Four identical posts carry the upper half of a benchtop pipetting robot on its floor pan. I need the post, 400 a year.

Its lower end, z 0, stands on the pan. Its upper end, z 89 mm, bears under the housing's sheet top, with a thick plate above that. Pan and top each have a 6.6 mm hole on the post's axis. The foot's M6 screw comes up through the pan to z 17; the plate's M6 screw comes down to z 77.

The machine weighs 33.6 kg. On an uneven bench two posts may carry it all: 330 N / 2 = 165 N each. The fitter can reach the post from the side while he tightens the foot screw. Stay within 16 mm of the axis. A spill may wet the pan.

A length of hexagon bar does this job: 17 mm across flats, 89 mm long, sawn, faced and tapped M6 at both ends. The flats take a spanner, so the post does not turn while the foot screw is tightened.

Load does not decide the section. Beside the thread 222 mm² remain, and 165 N / 222 mm² = 0.7 MPa. Aluminium 6061-T6 is ample, cuts quickly and does not rust on a wet pan.

The foot screw enters 17 mm and the plate screw 12 mm. Both threads are 19 mm deep, so neither screw bottoms and the post can be fitted either way up. Facing both ends gives four posts of equal length; otherwise the plate above would be pulled out of flat. The corners measure 19.6 mm across, well inside the room allowed.

CAD program (build123d, mm):

```python
"""Pillar."""

from build123d import *

WAY = {"+X": (1, 0, 0), "-X": (-1, 0, 0), "+Y": (0, 1, 0), "-Y": (0, -1, 0), "+Z": (0, 0, 1), "-Z": (0, 0, -1)}
PITCH = {2.5: 0.45, 3: 0.5, 4: 0.7, 5: 0.8, 6: 1, 8: 1.25, 10: 1.5}  # ISO metric coarse threads


def on(side, level, spots):
    """Places on a face that looks toward side; each spot gives the two other coordinates."""
    k = "XYZ".index(side[1])
    x, y, z = WAY[side]
    return [Plane((*s[:k], level, *s[k:]), x_dir=(abs(z) - y, x, 0), z_dir=(x, y, z)).location for s in spots]


SHEET = 2
PAN_Z = 15
SHELL_Z = 108
PILLAR_FLATS = 17
PILLAR_H = SHELL_Z - PAN_Z - 2 * SHEET
PILLAR_TAP = 19


def drill(places, d, depth=None):
    with Locations(places):
        Hole(d / 2, depth)


def tap(places, d, depth):
    """A blind thread, with its core hole two pitches deeper."""
    drill(places, d, depth)
    drill(places, d - PITCH[d], depth + 2 * PITCH[d])


def hexagon(flats, low, high):
    with BuildPart() as p:
        with BuildSketch(Plane.XY.offset(low)):
            RegularPolygon(flats / 2, 6, major_radius=False)
        extrude(amount=high - low)
    return p.part


with BuildPart() as p:
    add(hexagon(PILLAR_FLATS, 0, PILLAR_H))
    tap(on("-Z", 0, [(0, 0)]) + on("+Z", PILLAR_H, [(0, 0)]), 6, PILLAR_TAP)

result = p.part
```
